- Drives a gripper's screw from its motor through a toothed belt.
- Datum: the motor's mounting face, on its axis; mm.
- Motor shaft: 5 in diameter, 14 long, with a flat 0.5 deep over its outer 10.
- Belt: HTD 3M, 6 wide, centred at 9. The screw's pulley has 24 teeth, and the motor must turn 8/7 as fast as the screw.
- Two separate flanges, 1 thick, bore 13.05, keep the belt on; this part must hold them for good.
- Room along the shaft: from 3 (a mounting plate) to 15 (a cover).
- Torque 0.42 N m, both ways, up to 1,371 rpm. Indoors.
- 1,500 a year.

The speed ratio gives 24 x 7/8 = 21 teeth. At a pitch radius of 10 mm the belt pulls 42 N, which aluminium teeth carry easily, so I turn the pulley from 6061-T6 and then cut the grooves.

The toothed track is 7 mm wide for a 6 mm belt. With the flanges off, the groove cutter runs straight through. Beyond the teeth, a 13 mm hub at each end takes a flange. A thin lip on the hub's end is turned 13 mm across, 11 mm inside and 0.72 mm high, so that the flange slides over it. It is then staked outward to 13.8 mm to lock the flange, which leaves it 0.5 mm high, as the program draws it.

Overall the pulley is 10 mm long and spans 4 to 14, clear of plate and cover by 1 mm each. That leaves no length for a separate clamping hub. So two M3 set screws at 90 degrees go in through the toothed track, one of them onto the flat. Screws 5 mm long end below the roots of the grooves, and the belt runs over them.

CAD program (build123d, mm):

```python
"""Pulley A. The motor's pulley, with both lips staked over the flanges.

z = 0 is the middle of the belt, 9 from the motor's mounting face; +Z points away from the motor.
"""

import math
from build123d import *

LOW = (Align.CENTER, Align.CENTER, Align.MIN)
LEAD_IN = 0.3
BELT_PITCH = 3
CORD = 0.381
GULLET_R, GULLET_DEEP, GULLET_FLARE, TOOTH_EDGE_R = 0.91, 1.28, 7, 0.3  # the HTD 3M pulley groove
TEETH_A = 21
PULLEY_W = 7
HUB_D = 13
FLANGE_D = 24
FLANGE_T = 1
LIP_IN, LIP_OUT, LIP_H = 11, 13.8, 0.5  # staked over the flanges
SET_SCREW_ANGLES = (90, 0)
MOTOR_SHAFT_D = 5


def tip_radius(teeth):
    return teeth * BELT_PITCH / (2 * math.pi) - CORD


def set_screw_ways():
    return [Vector(1, 0, 0).rotate(Axis.Z, angle) for angle in SET_SCREW_ANGLES]


def toothed(teeth):
    """A pulley's outline, with a groove on -Y."""
    tip, flare = tip_radius(teeth), math.radians(GULLET_FLARE)
    foot = (-GULLET_R * math.sin(flare), GULLET_R * math.cos(flare))
    mouth = (foot[0] + GULLET_DEEP, foot[1] + GULLET_DEEP * math.tan(flare))
    with BuildSketch() as groove:
        with BuildLine():
            ThreePointArc(foot, (-GULLET_R, 0), (foot[0], -foot[1]))
            Polyline(foot, mouth, (mouth[0], -mouth[1]), (foot[0], -foot[1]))
        make_face()
    with BuildSketch() as outline:
        Circle(tip)
        with PolarLocations(tip - GULLET_DEEP + GULLET_R, teeth, start_angle=-90):
            add(groove.sketch, mode=Mode.SUBTRACT)
        fillet([v for v in outline.edges().filter_by(GeomType.LINE).vertices() if math.hypot(v.X, v.Y) > tip - 0.01], TOOTH_EDGE_R)
    return outline.sketch


lip_out = LIP_OUT
lip_h = LIP_H

teeth, seat = toothed(TEETH_A), PULLEY_W + 2 * FLANGE_T
with BuildPart() as pulley:
    Cylinder(lip_out / 2, seat + 2 * lip_h)
    Cylinder(LIP_IN / 2, seat + 2 * lip_h, mode=Mode.SUBTRACT)
    Cylinder(lip_out / 2, seat, mode=Mode.SUBTRACT)
    Cylinder(HUB_D / 2, seat)
    extrude(teeth, amount=PULLEY_W / 2, both=True)
    Hole(MOTOR_SHAFT_D / 2)
    chamfer(pulley.edges().filter_by(GeomType.CIRCLE).filter_by(lambda e: abs(e.radius - MOTOR_SHAFT_D / 2) < 0.001), LEAD_IN)
    with Locations(*[Plane((0, 0, 0), z_dir=way) for way in set_screw_ways()]):
        Cylinder(3 / 2, FLANGE_D, align=LOW, mode=Mode.SUBTRACT)

result = pulley.part
```
